Under each end of a small steering servo a fixed bearer has an open notch where the screw's thread would normally bite. This part gives the screw something to pull on. The datum is the screw's axis at the bearer's underside.

- The notch is 5 mm wide, open towards the servo, and reaches 1.5 mm past the axis on the outer side.
- Plates on both sides are 13.9 mm apart at the datum and widen downwards. They end 3.6 mm outside the axis.
- The servo's case is 2.5 mm inside the axis.
- The 2 mm tapping screw reaches 5.5 mm below the datum. The opening for the servo's lead starts 7 mm below it.
- It must slide in from the end, come out again when the servo is changed, and not turn while the screw is driven.
- Pull on the screw: 7 N.
- Wanted: two, for one boat a year.

A loose bar across the notch does the job: it bears on about 4 mm of bearer at each side and drops away when the screw is out.

Its surroundings stop it turning. At 13.3 mm wide it has 0.3 mm of play to each plate, and at 5.8 mm long it starts 0.3 mm from the servo's case. It only has to be held up until the screw bites. The corners are chamfered 0.4 mm, which helps it in between the plates.

The height is 5.5 mm. That uses the screw's whole reach and still leaves 1.5 mm above the lead's opening.

The pilot is 1.6 mm and goes right through, for a 2 mm tapping screw. I print the bar in ABS and drill the pilot to size, because a small printed hole comes out too rough to rely on for thread grip.

The part in build123d (millimetres):

```python
"""Servo clamp. It bridges a bearer's notch from below; the plates and the servo's case keep it from turning."""

from math import radians, tan
from build123d import *

SERVO_Z = 141  # underside of the servo's ears
PLATE_LEAN = 7
PLATE_HEAD = 35
PLATE_HEAD_Y, PLATE_HEAD_Z = 6.2, 143  # inner edge of its head
BEARER_H = 4
BEARER_PLAY = 0.3
CLAMP_H, CLAMP_PILOT = 5.5, 1.6  # a loose bar under each bearer takes the screw
TENON_LEAD = 0.4
SERVO_L = 22.8
EAR_PITCH = 27.8
BEARER_IN, BEARER_OUT = (EAR_PITCH - SERVO_L) / 2 - BEARER_PLAY, (PLATE_HEAD - EAR_PITCH) / 2  # from a servo screw to its bearer's two ends


def plate_y(z):
    """Centre line to a pylon plate's inner face at height z."""
    return PLATE_HEAD_Y + (PLATE_HEAD_Z - z) * tan(radians(PLATE_LEAN))


with BuildPart() as clamp:
    with BuildSketch() as bar:
        with Locations((-BEARER_IN, 0)):
            Rectangle(BEARER_IN + BEARER_OUT, 2 * (plate_y(SERVO_Z - BEARER_H) - BEARER_PLAY), align=(Align.MIN, Align.CENTER))
        chamfer(bar.vertices(), TENON_LEAD)
    extrude(amount=-CLAMP_H)
    Hole(CLAMP_PILOT / 2)

result = clamp.part
```
